- Houses a toy boat's motor and lets it tilt. Datum: shaft axis, above the tilt axis; z aft, mm.
- Motor: can 24.4 across, from z -5.5 to 6.8; boss 6 x 1.2 and a 2 mm spindle aft; two 1.6 holes on a 17 circle in the aft face. Two 1 mm leads leave the fore end, upper left. It goes in from the bow by hand and must not turn.
- Posts: inner faces 15.2 each side of the axis, 3.2 thick, with cradles for a 4.4 pin 2 below the shaft. Their ledges stop a face 3.5 below the pin, and reach 5 ahead of it.
- Lid: closes the case at z -6.3. Clips 9 wide run aft, 14.7 above and below the axis, with 0.9 hooks at z 7.3; a key 2 x 2 sits at the bottom.
- Deck: 19.5 below the pin.
- A 4 N push on the propeller, 125 aft.
- 30,000 yearly.

With the mouth towards the bow, the motor slides in spindle first and its leads trail into a notch open to the mouth. I mould the case in ABS along its axis and part it through the pins.

The bore is 25.4 mm inside a 28.8 mm shell. Three ribs guide the can with 0.1 mm of play, so it can be turned until two dowels on the 1.4 mm floor find its mounting holes. Only then do short lands, 0.05 mm under the can, grip it. A full-length press fit would stop the child from turning it.

The 4.4 mm pins run right through the posts. At the level stop, a 4 N push on the propeller loads each by about 50 N, and 50 x 1.7 / 8.4 = 10 MPa. Flat cheeks beside them carry the stop faces.

Flats above and below lie 0.2 mm under the lid's clips and end in steps for the hooks. A slot at the bottom takes the key.

CAD program (CadQuery, mm):

```python
"""Motor case. z runs aft along the shaft, from above the pivot; y runs down, and x to the left."""

import cadquery as cq

DRAFT, FINE_DRAFT = 1, 0.5
EDGE_R = 0.4
ROOT_R = 0.4  # inside corners
LEAD_IN = 0.3
PLAY = 0.2  # for the lid's clips and key, and on the diameter round the motor's boss
END_PLAY = 0.1
POST_X, POST_T = 15.2, 3.2
CASE_PIN_D = 4.4
LEDGE_DROP = 3.5  # below the pivot
SHAFT_RISE = 2  # above the pivot
CASE_D, CASE_FORE, CASE_AFT = 28.8, -7.8, 8.2  # over the lid
CASE_FLOOR = 1.4  # at the aft end
CASE_BORE = 25.4
LID_T = 1.5
CASE_MOUTH = CASE_FORE + LID_T
CLIP_W, CLIP_TOP, CLIP_T, CLIP_END = 9, 16.1, 1.4, 8.9  # the lid's two clips
HOOK, HOOK_L = 0.9, 1.6
CLIP_CATCH = CLIP_END - HOOK_L
BED_TOP = CLIP_TOP - CLIP_T - PLAY  # of the flats under the clips
CHEEK_W = 9
CHEEK_X = POST_X - END_PLAY
CASE_PIN_X = POST_X + POST_T
NOTCH_ANGLE, NOTCH_W, NOTCH_L = -44, 5.4, 3.7
CRUSH_RIBS, CRUSH_RIB_TIGHT, CRUSH_RIB_PLAY = 3, 0.05, 0.1
CRUSH_RIB_W, CRUSH_RIB_CREST, CRUSH_RIB_L, CRUSH_RIB_GUIDE_L = 1.6, 0.3, 2.2, 10.5
DOWEL_L, DOWEL_TIP_D = 2, 1
LID_KEY_W, LID_KEY_L = 2, 2
CAN_D = 24.4
BOSS_D = 6
MOUNT_PCD, MOUNT_D = 17, 1.6  # two M2 holes at their core size
MOTOR_Z = CASE_AFT - CASE_FLOOR
SIDES = (1, -1)


def turned(points):
    """A solid of revolution about z, from (radius, z) corners."""
    return cq.Workplane("XZ").polyline(points).close().revolve(360, (0, 0), (0, 1))


def case_room():
    # The bore, open towards the bow
    return (
        cq.Workplane("XY", origin=(0, 0, CASE_MOUTH))
        .circle(CASE_BORE / 2)
        .extrude(MOTOR_Z - CASE_MOUTH, taper=DRAFT)
        .faces(">Z")
        .edges()
        .fillet(ROOT_R)
    )


room = case_room()
outline = cq.Sketch().circle(CASE_D / 2).rect(CLIP_W, 2 * BED_TOP).clean()
cheeks = cq.Workplane("XY").center(0, SHAFT_RISE + LEDGE_DROP - CHEEK_W / 2)

# The can slides and turns between the ribs until it drops on the dowels; only then do their short lands grip it
grip, guide, wall = (CAN_D - CRUSH_RIB_TIGHT) / 2, (CAN_D + CRUSH_RIB_PLAY) / 2, CASE_BORE / 2 + ROOT_R
land, end = MOTOR_Z - CRUSH_RIB_L, MOTOR_Z - CRUSH_RIB_GUIDE_L
rib = (
    cq.Workplane("XZ")
    .polyline([(wall, MOTOR_Z), (grip, MOTOR_Z), (grip, land), (guide, land - LEAD_IN), (guide, end), (wall, end - LID_T)])
    .close()
    .extrude(CRUSH_RIB_W / 2, both=True)
    .intersect(
        cq.Workplane("XY", origin=(0, 0, MOTOR_Z))
        .polyline([(grip, CRUSH_RIB_CREST / 2), (grip, -CRUSH_RIB_CREST / 2), (wall, -CRUSH_RIB_W / 2), (wall, CRUSH_RIB_W / 2)])
        .close()
        .extrude(CASE_MOUTH - MOTOR_Z)
    )
)

fore = (
    cq.Workplane("XY")
    .circle(CASE_D / 2)
    .extrude(CASE_MOUTH, taper=DRAFT)
    .union(cq.Workplane("XY").rect(CLIP_W, 2 * BED_TOP).extrude(CASE_MOUTH, taper=DRAFT))
)
case = (
    cq.Workplane("XY")
    .placeSketch(outline)
    .extrude(CASE_AFT, taper=DRAFT)
    .faces(">Z")
    .edges()
    .fillet(EDGE_R)
    .union(fore)
)
for end in (CASE_MOUTH, CASE_AFT):
    case = case.union(cheeks.rect(2 * CHEEK_X, CHEEK_W).extrude(end, taper=FINE_DRAFT))

# a step at the end of each flat takes the lid's hook
case = case.cut(
    cq.Workplane("XY", origin=(0, 0, CLIP_CATCH - END_PLAY))
    .pushPoints([(0, side * BED_TOP) for side in SIDES])
    .rect(CLIP_W + 2 * PLAY, 2 * HOOK)
    .extrude(HOOK_L, taper=-DRAFT)
)
case = case.cut(room)
case = case.cut(
    turned([
        (0, CASE_MOUTH),
        (CASE_BORE / 2 + LEAD_IN, CASE_MOUTH),
        (CASE_BORE / 2 - LEAD_IN, CASE_MOUTH + 2 * LEAD_IN),
        (0, CASE_MOUTH + 2 * LEAD_IN),
    ])
)
for i in range(CRUSH_RIBS):
    case = case.union(rib.rotate((0, 0, 0), (0, 0, 1), NOTCH_ANGLE + 180 + i * 360 / CRUSH_RIBS))

# a pilot for the motor's boss, and two dowels for its mounting holes
pilot = turned([
    (0, 0),
    ((BOSS_D + PLAY) / 2 + LEAD_IN, 0),
    ((BOSS_D + PLAY) / 2, LEAD_IN),
    ((BOSS_D + PLAY) / 2, CASE_FLOOR),
    (0, CASE_FLOOR),
])
case = case.cut(pilot.translate((0, 0, MOTOR_Z)))
dowel = turned([(0, -DOWEL_L), (DOWEL_TIP_D / 2, -DOWEL_L), ((MOUNT_D - END_PLAY) / 2, 0), (0, 0)])
dowel = dowel.translate((MOUNT_PCD / 2, 0, MOTOR_Z))
for angle in (NOTCH_ANGLE, NOTCH_ANGLE + 180):
    case = case.union(dowel.rotate((0, 0, 0), (0, 0, 1), angle))

# the leads' notch is open to the mouth
case = case.cut(
    cq.Workplane("XY", origin=(0, 0, CASE_MOUTH + NOTCH_L))
    .transformed(rotate=(0, 0, NOTCH_ANGLE))
    .center(CASE_D / 2, 0)
    .rect(NOTCH_W, NOTCH_W)
    .extrude(-NOTCH_L, taper=-DRAFT)
)
# slot for the lid's key
case = case.cut(
    cq.Workplane("XY", origin=(0, 0, CASE_MOUTH + LID_KEY_L + PLAY))
    .center(0, CASE_D / 2)
    .rect(LID_KEY_W + PLAY, NOTCH_W)
    .extrude(-LID_KEY_L - PLAY, taper=-DRAFT)
)
for side in SIDES:  # pins, right through the posts
    case = case.union(
        cq.Workplane("YZ", origin=(side * (CHEEK_X - 1), 0, 0))
        .center(SHAFT_RISE, 0)
        .circle(CASE_PIN_D / 2)
        .extrude(side * (CASE_PIN_X - CHEEK_X + 1))
    )
case = case.faces("<X or >X").edges().chamfer(LEAD_IN)

result = case
```
